One sheet of a servo motor's stator stack. The stack is 75 mm long and made of 150 sheets, so 225,000 are needed a year.
- The stack is shrunk into an aluminium housing with a 100 H7 bore and must stay tight at 100 °C. The housing can be heated to 180 °C.
- A six-pole rotor, 56.8 mm over its band, turns inside at up to 6,000 rpm. It needs 0.5 mm of clearance all round, and gives 0.7 T at a radius of 28.5 mm.
- Nine coils, one side to a slot, each span 60°. Each has 47 turns of 0.95 mm wire, fed in from the bore, and a 0.25 mm slot liner.
- The stack is skewed evenly by 20° from end to end, and has to be clocked in a fixture.

At this number a progressive die is the only sensible process, and 75 mm over 150 sheets makes the strip 0.5 mm: M400-50A.

Nine coils with two sides each need 18 slots. The teeth are 5 mm wide with parallel flanks, so the flux stays even along them: 0.7 T × 9.95 / 5 is 1.4 T. The slots run out to a 43 mm radius and leave 7 mm of yoke. Behind the tooth tips each has about 93 mm² for 33 mm² of copper, its liner and the air between round wires. The 2.4 mm mouth passes the wire.

The bore is 58 mm, which gives 0.6 mm of clearance. The outside is 100.2 mm: at least 0.165 mm tight when cold, with about 0.07 mm left at 100 °C, yet loose in a housing at 180 °C. A notch 3 mm wide guides the skew and clocks the stack. It sits behind a tooth, where the steel is deepest.

CAD program (CadQuery, mm):

```python
"""Stator lamination. The notch behind one tooth guides the skew, and clocks the stack in the fixture that lowers it into the housing."""

from math import cos, radians, tan
import cadquery as cq

SHEET = 0.5
SLOTS = 18
SLOT_PITCH = 360 / SLOTS
STATOR_D, STATOR_BORE, SHRINK_FIT = 100, 58, 0.2  # 0.165 to 0.2 tight in the H7 bore; 0.07 is left at 100 C, which holds over 800 N m
NOTCH_W, NOTCH_DEPTH = 3, 1.5
TOOTH_W, SLOT_MOUTH, TIP_R, SLOT_FROM, SLOT_TO, SLOT_CORNER = 5, 2.4, 29.8, 31, 43, 2


def slope(angle):
    return tan(radians(angle))


def slot_side(x, inset=0):
    """Half the width of a slot at x from the axis, between teeth with parallel flanks."""
    return x * slope(SLOT_PITCH / 2) - (TOOTH_W / 2 + inset) / cos(radians(SLOT_PITCH / 2))


def slot_outline():
    """One slot, on the x axis, as (x, y)."""
    half = [(STATOR_BORE / 2 - 1, SLOT_MOUTH / 2), (TIP_R, SLOT_MOUTH / 2), (SLOT_FROM, slot_side(SLOT_FROM)), (SLOT_TO, slot_side(SLOT_TO))]
    return [(x, -y) for x, y in half] + half[::-1]


slot = cq.Workplane("XY").polyline(slot_outline()).close().extrude(SHEET).edges("|Z and >X").fillet(SLOT_CORNER)
slots = cq.Workplane("XY").polarArray(0, 0, 360, SLOTS).eachpoint(lambda loc: slot.val().moved(loc))
notch = (
    cq.Workplane("XY")
    .box(2 * NOTCH_DEPTH, NOTCH_W, SHEET, centered=(True, True, False))
    .translate((STATOR_D / 2, 0, 0))
    .rotate((0, 0, 0), (0, 0, 1), SLOT_PITCH / 2)
)
sheet = (
    cq.Workplane("XY")
    .circle((STATOR_D + SHRINK_FIT) / 2)
    .circle(STATOR_BORE / 2)
    .extrude(SHEET)
    .cut(slots)
    .cut(notch)
)

result = sheet
```
